Someone will trip over the supply cord of this power module. The clamp must take that pull before the wires inside do.

Datum: the cord's axis where it leaves the case's flat face.
- Cord: soft jacket, 12.5 diameter, square to the face. Pull: 156 N outward.
- Two hollow lugs stand on the face, on opposite sides of the cord. Each is 13 thick, runs from 9.5 to 24.5 off the axis and stands 14.5 high.
- Through each lug's thickness runs a 4.1 hole, 16.5 off the axis and 8.5 above the face. The case is already closed with 3.5 x 25 thread-forming screws.
- A groove 6.5 wide and 3 deep crosses the face, square to the line of the lugs.
- The clamp goes on after the cord is wired at both ends.
- Flame-retardant; 20,000 a year; as few loose pieces as possible.

Because the cord is already wired, the clamp has to open round it. Two jaws joined by a thin strap do that and stay one piece. PA6 V0 suits the bending strap; the mould draws along the cord, with slides for the screw holes.

- The jaws close flat on the 13 mm lugs, which sets the squeeze. Three barbs narrow the bore from 12.6 to 10.0, a fifth less than the cord. Their edges face the case and bite when the cord is pulled out.
- Nylon and jacket both creep. I estimate 260 N per jaw afterwards, so friction of 0.3 gives 2 × 260 × 0.3 = 156 N. There is no margin beyond the barbs' bite, so this needs a pull test.
- The screws enter from opposite sides, each forming its thread in a boss of the far jaw.
- Keys ride in the face's groove.
- The jaws are hollow, with 2.1 walls and ribs behind the grip.

The part in FreeCAD (millimetres):

```python
"""Cord clamp."""

import math
import FreeCAD as App
import Part
from FreeCAD import Vector

RIB_DRAFT = 0.6
CLEAR_D = 4.1
BORE_DRAFT = 0.5
KEYWAY_W, KEYWAY_DEPTH = 6.5, 3
LUG_X = 6.5
CLAMP_R, CLAMP_H, CLAMP_BORE, CLAMP_SCREW = 25.5, 20, 12, (16.5, 8.5)
JAW_WALL, JAW_PILOT, JAW_BOSS, JAW_RIBS = 2.1, 2.7, 7, (-11.5, 0)  # each screw forms its thread in the far jaw
GRIP_D, GRIP_H, BARB, BARBS_Z = 10, 12, 0.4, (2, 5.5, 9)  # three barbs step in to squeeze the jacket by 20%
JAW_SEAT = LUG_X + JAW_WALL

ORIGIN, X, Z = Vector(0, 0, 0), Vector(1, 0, 0), Vector(0, 0, 1)


def drafted_block(x0, x1, y0, y1, z0, z1):
    """A block with its full size at z0, drafted on all four sides towards z1."""
    wires = []
    for z in (z0, z1):
        d = abs(z - z0) * math.tan(math.radians(RIB_DRAFT))
        corners = [(x0 + d, y0 + d), (x1 - d, y0 + d), (x1 - d, y1 - d), (x0 + d, y1 - d), (x0 + d, y0 + d)]
        wires.append(Part.makePolygon([Vector(x, y, z) for x, y in corners]))
    return Part.makeLoft(wires, True, True)


def turned(profile, corner, radius):
    """A (radius, z) profile revolved about Z, with one of its corners rounded; the seam is at x = 0, between the jaws."""
    points = [Vector(0, r, z) for r, z in profile]
    before, tip, after = points[corner - 1:corner + 2]
    u, v = (before - tip).normalize(), (after - tip).normalize()
    half = u.getAngle(v) / 2
    start = tip + u * (radius / math.tan(half))
    end = tip + v * (radius / math.tan(half))
    middle = tip + (u + v).normalize() * (radius / math.sin(half) - radius)
    sides = Part.makePolygon([end, *points[corner + 1:], *points[:corner], start])
    wire = Part.Wire([*sides.Edges, Part.Arc(start, middle, end).toShape()])
    return Part.Face(wire).revolve(ORIGIN, Z, 360)


def grip_profile():
    """(radius, z) up the jaws' bore; each barb's edge faces the housing, and bites when the cord is pulled."""
    r, points = GRIP_D / 2 + len(BARBS_Z) * (BARB + 0.04), []
    points.append((r + 0.03, 0))
    for z in BARBS_Z:
        points += [(r, z), (r - BARB, z)]
        r -= BARB + 0.04
    return [*points, (r, GRIP_H)]


def jaw_outline(z):
    """A jaw at height z: flat on the lugs, with a saddle for the cord."""
    d = z * math.tan(math.radians(RIB_DRAFT))
    r, fillet = CLAMP_BORE / 2 + 2.3 - d, 1 + d
    cx = LUG_X - 1  # centre of the fillet between saddle and lug
    end = math.acos(cx / (r + fillet))
    cy = (r + fillet) * math.sin(end)
    start = math.acos((1.5 + d) / r)
    middle = (start + end) / 2
    points = [
        (r * math.cos(start), r * math.sin(start)),
        (r * math.cos(middle), r * math.sin(middle)),
        (r * math.cos(end), r * math.sin(end)),
        (cx + fillet * math.sin(end / 2), cy - fillet * math.cos(end / 2)),
        (LUG_X + d, cy),
        (LUG_X + d, 30 - d),
        (30 - d, 30 - d),
    ]
    p = [Vector(x, y, z) for x, y in points]
    q = [Vector(x, -y, z) for x, y in points]
    curves = [
        Part.Arc(p[0], p[1], p[2]),
        Part.Arc(p[2], p[3], p[4]),
        Part.LineSegment(p[4], p[5]),
        Part.LineSegment(p[5], p[6]),
        Part.LineSegment(p[6], q[6]),
        Part.LineSegment(q[6], q[5]),
        Part.LineSegment(q[5], q[4]),
        Part.Arc(q[4], q[3], q[2]),
        Part.Arc(q[2], q[1], q[0]),
        Part.LineSegment(q[0], p[0]),
    ]
    return Part.Wire([c.toShape() for c in curves])


def strap():
    """The arch that joins the jaws."""
    y0, y1 = CLAMP_R - 3, CLAMP_R - 1
    outer, inner = LUG_X + 1.5, LUG_X + 0.3
    curves = [
        Part.LineSegment(Vector(outer, y0, 0), Vector(outer, y1, 0)),
        Part.Arc(Vector(outer, y1, 0), Vector(0, y1 + outer, 0), Vector(-outer, y1, 0)),
        Part.LineSegment(Vector(-outer, y1, 0), Vector(-outer, y0, 0)),
        Part.LineSegment(Vector(-outer, y0, 0), Vector(-inner, y0, 0)),
        Part.LineSegment(Vector(-inner, y0, 0), Vector(-inner, y1, 0)),
        Part.Arc(Vector(-inner, y1, 0), Vector(0, y1 + inner, 0), Vector(inner, y1, 0)),
        Part.LineSegment(Vector(inner, y1, 0), Vector(inner, y0, 0)),
        Part.LineSegment(Vector(inner, y0, 0), Vector(outer, y0, 0)),
    ]
    return Part.Face(Part.Wire([c.toShape() for c in curves])).extrude(Vector(0, 0, 3))


def clamp_outside():
    """Two domed jaws on a strap, with keys that ride in a groove; z is along the cord."""
    bore = CLAMP_BORE / 2
    jaw = Part.makeLoft([jaw_outline(0), jaw_outline(CLAMP_H + 1)], True, True)
    section = [
        (CLAMP_R, 0),
        (CLAMP_R - 0.4, CLAMP_H - 2.5),
        (15.5, CLAMP_H - 1.5),
        (14.5, CLAMP_H),
        (bore + 0.9, CLAMP_H),
        *grip_profile()[::-1],
    ]
    jaw = jaw.common(turned(section, 1, 6))
    # keys
    key = Part.makeBox(1.55, KEYWAY_W - 0.6, KEYWAY_DEPTH - 0.3,
                       Vector(CLAMP_R - 1.9, 0.3 - KEYWAY_W / 2, 0.3 - KEYWAY_DEPTH))
    return jaw.multiFuse([jaw.rotated(ORIGIN, Z, 180), strap(), key, key.rotated(ORIGIN, Z, 180)]).removeSplitter()


def jaw_holes():
    """The holes for the screw whose head bears in the +x jaw."""
    y, z = -CLAMP_SCREW[0], CLAMP_SCREW[1]
    reach = 30
    head = Part.makeCylinder(7.2 / 2, reach, Vector(JAW_SEAT, y, z), X)
    shank = Part.makeCylinder((CLEAR_D - 0.3) / 2, JAW_SEAT, Vector(0, y, z), X)
    pilot = Part.makeCone(JAW_PILOT / 2, JAW_PILOT / 2 + reach * math.tan(math.radians(BORE_DRAFT)), reach,
                          Vector(0, y, z), -X)
    return head.multiFuse([shank, pilot])


def jaw_hollow():
    high = CLAMP_H - 3.7
    section = [(0, 0), (CLAMP_R - JAW_WALL, 0), (CLAMP_R - JAW_WALL - 0.4, high), (0, high)]
    hollow = turned(section, 2, 5)
    hollow = hollow.common(drafted_block(JAW_SEAT + 0.1, 30, -30, 30, 0, CLAMP_H))
    # ribs behind the saddle
    ribs = [drafted_block(-CLAMP_R, CLAMP_R, y - 0.9, y + 0.9, CLAMP_H, 0.5) for y in JAW_RIBS]
    # boss for the other jaw's screw, cored by a slot
    y0, z1 = CLAMP_SCREW[0] - JAW_BOSS / 2 - 0.15, CLAMP_SCREW[1] - JAW_BOSS / 2
    boss = [drafted_block(x0, x1, y0, 30, CLAMP_H, z1) for x0, x1 in ((0, 10.4), (11.9, 15.8))]
    return hollow.cut(ribs + boss)


hollow, holes = jaw_hollow(), jaw_holes()
clamp = clamp_outside()
clamp = clamp.cut([hollow, hollow.rotated(ORIGIN, Z, 180)])
clamp = clamp.cut([holes, holes.rotated(ORIGIN, Z, 180)])

result = clamp.removeSplitter()
Part.show(result)
```
